This is the middle piece of a clamp that holds a glass column. It joins a fixed rear jaw, a hinged front jaw and the shank that leads to a stand.

Positions are measured from the column's axis, along the clamp:
- Rear jaw: bears on a flat face 6 mm behind the axis, held by two M3 screws at 62 and 75 mm that enter 6 mm.
- Front jaw: swings on a vertical 4 mm dowel, pressed in at 68.5 mm. Its two ears straddle the piece with 12.4 mm between them.
- Shank: M8, enters from the far end at 100 mm, at least 14 mm deep, and is locked by a nut.
- Closing the clamp presses the dowel towards the rear jaw with 700 N.
- Up to 50 N hangs at the column's axis.
- Wet laboratory; 600 a year.

Every face this piece needs is flat and 12 mm apart, so 12 mm square bar of 6061-T6 already has the form. I saw it 44 mm long, from 56 to 100 mm, then drill, ream and tap it.

The dowel's hole is reamed to 3.97 mm for a press fit. It crosses midway between the two M3 holes, with 3 mm of metal to each. The 700 N on the dowel spreads over 12 x 4 mm, 15 MPa, and presses the body against the rear jaw, so the screws don't carry it.

The M8 thread is 16 mm deep, and its core hole stops 3.75 mm short of the nearer M3 hole. At that end 50 N x 100 mm = 5 N m acts on a 12 mm square with an 8 mm hole, 254 mm³: 20 MPa.

CAD program (build123d, mm):

```python
"""Clamp body."""

from build123d import *

HANG = (Align.CENTER, Align.CENTER, Align.MAX)
CUT = Mode.SUBTRACT
RIGHT = Rot(0, 90, 0)
PITCH = {3: 0.5, 4: 0.7, 5: 0.8, 6: 1, 8: 1.25, 12: 1.75}  # ISO metric coarse
SHANK_D = 8
SHANK_IN = 14
BODY_SIDE, BODY_FROM, BODY_TO, BODY_SCREWS = 12, 56, 100, (62, 75)  # along the clamp, from the column's axis
JAW_PIVOT = sum(BODY_SCREWS) / 2
JAW_PIN = 4
JAW_PIN_HOLE = JAW_PIN - 0.03
SHEET = 1.5


def openings(plane, holes=(), windows=()):
    """Round holes (x, y, d) and windows (x, y, width, height, corner radius) on a plane."""
    with BuildSketch(plane) as sketch:
        for d in sorted({hole[2] for hole in holes}):
            with Locations([hole[:2] for hole in holes if hole[2] == d]):
                Circle(d / 2)
        for x, y, w, h, r in windows:
            with Locations((x, y)):
                RectangleRounded(w, h, r) if r else Rectangle(w, h)
    return sketch.sketch


def pierce(plane, holes=(), windows=(), reach=SHEET + 0.1):
    extrude(openings(plane, holes, windows), amount=reach, both=True, mode=CUT)


def bore(places, d, depth):
    """Plain holes, going down the z axis of each place."""
    with Locations(*places):
        Cylinder(d / 2, depth, align=HANG, mode=CUT)


def tapped(places, d, depth, pitch=None):
    """Blind tapped holes; the core hole runs three pitches further."""
    pitch = pitch or PITCH[d]
    bore(places, d, depth)
    bore(places, round(d - pitch, 1), depth + 3 * pitch)


with BuildPart() as body:
    with BuildSketch(Plane.YZ.offset(BODY_FROM)):
        Rectangle(BODY_SIDE, BODY_SIDE)
    extrude(amount=BODY_TO - BODY_FROM)
    pierce(Plane.XZ, [(x, 0, 3) for x in BODY_SCREWS], reach=BODY_SIDE)
    pierce(Plane.XY, [(JAW_PIVOT, 0, JAW_PIN_HOLE)], reach=BODY_SIDE)
    tapped([Pos(BODY_TO, 0, 0) * RIGHT], SHANK_D, SHANK_IN + 2)

result = body.part
```
